- Joins two pipe rails end to end in an overhead track, so that loaded wheels roll across the joint.
- Datum: the middle of the joint, on the pipes' axis.
- Pipes: 48.3 mm outside, 41.9 mm bore. Their ends stand 3 mm either side of the datum.
- Each pipe has one 9 mm hole, 28 mm from the datum, for an M8 × 16 screw. Both holes face the same way, sideways.
- Bending moment at the joint: 203 N m, in the vertical plane.
- The wheels run along the top of the pipes and must not meet a raised edge.
- Once the pipes are on, only the 6 mm gap between them can be reached.
- Damp greenhouse air; the pipes are galvanised.
- Yearly need: 300.

A round plug that fills both bores carries the moment without any weld on site. It is turned from S235 bar, from both ends, with spigots 41.1 mm in diameter and 50 mm long. The 0.8 mm of play lets them enter galvanised pipe; the screws then draw the spigot against the side wall, so that it doesn't rattle.

A 25 mm bore leaves an 8 mm wall, one full diameter of M8 thread. The section modulus is 5,880 mm³, so 203 N m gives 35 MPa. The threads lie at the side, away from the highest bending stress.

The 6 mm collar sets the pipes apart. At 48 mm it lies 0.15 mm below their top, so a wheel meets no raised edge. A 3 mm hole in the collar takes a pin, which turns the hidden threads into line with the pipes' holes. The part is zinc plated with its threads masked.

The model, in CadQuery:

```python
"""Rail coupler."""

import cadquery as cq

DRILL_POINT = 0.3  # in diameters
RAIL_D = 48.3
RAIL_WALL = 3.2
RAIL_SCREW = 25
SPIGOT_PLAY, SPIGOT_LENGTH, SPIGOT_BORE = 0.8, 50, 25
COLLAR, COLLAR_D, CLOCK_HOLE = 6, 48, (3, 6)  # the pipes end on the collar; its hole: diameter, depth
SPIGOT_D = RAIL_D - 2 * RAIL_WALL - SPIGOT_PLAY

SPIGOT_END, SPIGOT_SCREW = COLLAR / 2 + SPIGOT_LENGTH, COLLAR / 2 + RAIL_SCREW  # from the collar's middle


def spigot_holes(*screws):
    """A pin in the collar's hole turns the threads into line with the holes in the pipes."""
    d, depth = CLOCK_HOLE
    floor = COLLAR_D / 2 - depth
    clock_hole = (
        cq.Workplane("XZ")
        .polyline([(COLLAR_D / 2, 0), (COLLAR_D / 2, d / 2), (floor, d / 2), (floor - DRILL_POINT * d, 0)])
        .close()
        .revolve(360, (0, 0), (1, 0))
    )
    threads = cq.Workplane("YZ").pushPoints([(0, z) for z in screws]).circle(8 / 2).extrude(SPIGOT_D / 2)
    return clock_hole, threads


def make_rail_coupler():
    clock_hole, threads = spigot_holes(-SPIGOT_SCREW, SPIGOT_SCREW)
    return (
        cq.Workplane("XY")
        .cylinder(2 * SPIGOT_END, SPIGOT_D / 2)
        .edges("%CIRCLE")
        .chamfer(1)
        .union(cq.Workplane("XY").cylinder(COLLAR, COLLAR_D / 2))
        .cut(cq.Workplane("XY").cylinder(2 * SPIGOT_END, SPIGOT_BORE / 2))
        .cut(clock_hole)
        .cut(threads)
    )


result = make_rail_coupler()
```
